- Hinge pin for the arm that carries a transport robot's drive wheel; it swings ±2° all day.
- Measured from the inner cheek's far face, two fixed steel cheeks occupy 0 to 10 and 64 to 74. Their bores are 20.
- Between them the arm turns on two PTFE-lined bushes, 20 bore and 15 long, at 12 to 27 and 47 to 62.
- A set screw in the outer cheek points at the pin's axis at 69. Its point is 4 in diameter and 3 long.
- Load: allow 3.1 kN across the pin, shocks included.
- The pin must not walk either way. For service it is drawn outward, and only its outer end can be reached.
- Yearly need: 600.

The lined bushes want a hard, smooth partner, so I start from hardened shaft steel and grind it to 19.96 mm. Each cheek bears half the load, 14.5 mm from the nearer bush's middle. That bends the pin with 1,550 × 14.5 = 22 N m, or about 30 MPa.

The length is 75 mm: flush inside, 1 mm proud outside.

A groove 4.5 mm wide, turned down to 16 mm, lies 6 mm from the outer end, opposite the set screw. The 4 mm point stands in it and holds the pin both ways. The groove lies inside the cheek, away from the most bending, and its edges are chamfered so that a burr can't score the bores.

An M8 thread, 22 mm deep in the outer end, takes a puller.

CAD program (build123d, mm):

```python
"""Pivot pin. The thread in its outer end takes a puller. The lock screw's point stands in the groove, so the pin can't walk out of its cheeks."""

from build123d import *

reducer_face_y = 275
rod_thread_l, rod_chamfer = 22, 1
pivot_flange_t = 1.5
pivot_end_play = 0.5
pin_d = 19.96
pin_l = 75
sleeve_l = 50
cheek_t = 10
cheek_r = 20
pin_groove_d = 16
pin_groove_w = 4.5
pin_groove_chamfer = 0.5
cheek_ys = (reducer_face_y - pivot_flange_t - pivot_end_play - cheek_t / 2, reducer_face_y + sleeve_l + pivot_flange_t + pivot_end_play + cheek_t / 2)
pin_groove_zs = [cheek_ys[0] - cheek_t / 2 + pin_l - cheek_ys[1] + w / 2 for w in (-pin_groove_w, pin_groove_w)]  # from the pin's outer end: in the middle of the outer cheek
PITCH = {3: 0.5, 4: 0.7, 5: 0.8, 6: 1, 8: 1.25, 10: 1.5}
TAP_DRILL = {3: 2.5, 4: 3.3, 5: 4.2, 6: 5, 8: 6.8}
UP = (Align.CENTER, Align.CENTER, Align.MIN)
DOWN = (Align.CENTER, Align.CENTER, Align.MAX)
FLIP = Rot(180, 0, 0)


def drill(places, diameter, depth=None):
    """Holes along -z of each place; right through, without a depth."""
    with Locations(*places):
        if depth:
            Cylinder(diameter / 2, depth, align=DOWN, mode=Mode.SUBTRACT)
        else:
            Hole(diameter / 2)


def tap_blind(places, size, depth):
    """Blind threads, drilled three pitches deeper."""
    drill(places, size, depth)
    drill(places, TAP_DRILL[size], depth + 3 * PITCH[size])


def disc(diameter, z0, z1, mode=Mode.ADD):
    with Locations((0, 0, z0)):
        Cylinder(diameter / 2, z1 - z0, align=UP, mode=mode)


def rims(builder, *which):
    """The circular edges about the z axis, each named by diameter and height."""
    return [edge for edge in builder.edges().filter_by(GeomType.CIRCLE) for diameter, z in which
            if abs(edge.radius - diameter / 2) < 1e-4 and (edge.arc_center - Vector(0, 0, z)).length < 1e-4]


def tapped_rod(length, diameter):
    with BuildPart() as rod:
        disc(diameter, 0, length)
        chamfer(rod.edges().filter_by(GeomType.CIRCLE), rod_chamfer)
        tap_blind([FLIP], 8, rod_thread_l)
    return rod.part


blank = tapped_rod(pin_l, pin_d)
with BuildPart() as pin:
    add(blank)
    with BuildSketch(Plane.XY.offset(pin_groove_zs[0])):
        Circle(cheek_r)
        Circle(pin_groove_d / 2, mode=Mode.SUBTRACT)
    extrude(amount=pin_groove_w, mode=Mode.SUBTRACT)
    chamfer(rims(pin, *[(pin_d, z) for z in pin_groove_zs]), pin_groove_chamfer)

result = pin.part
```
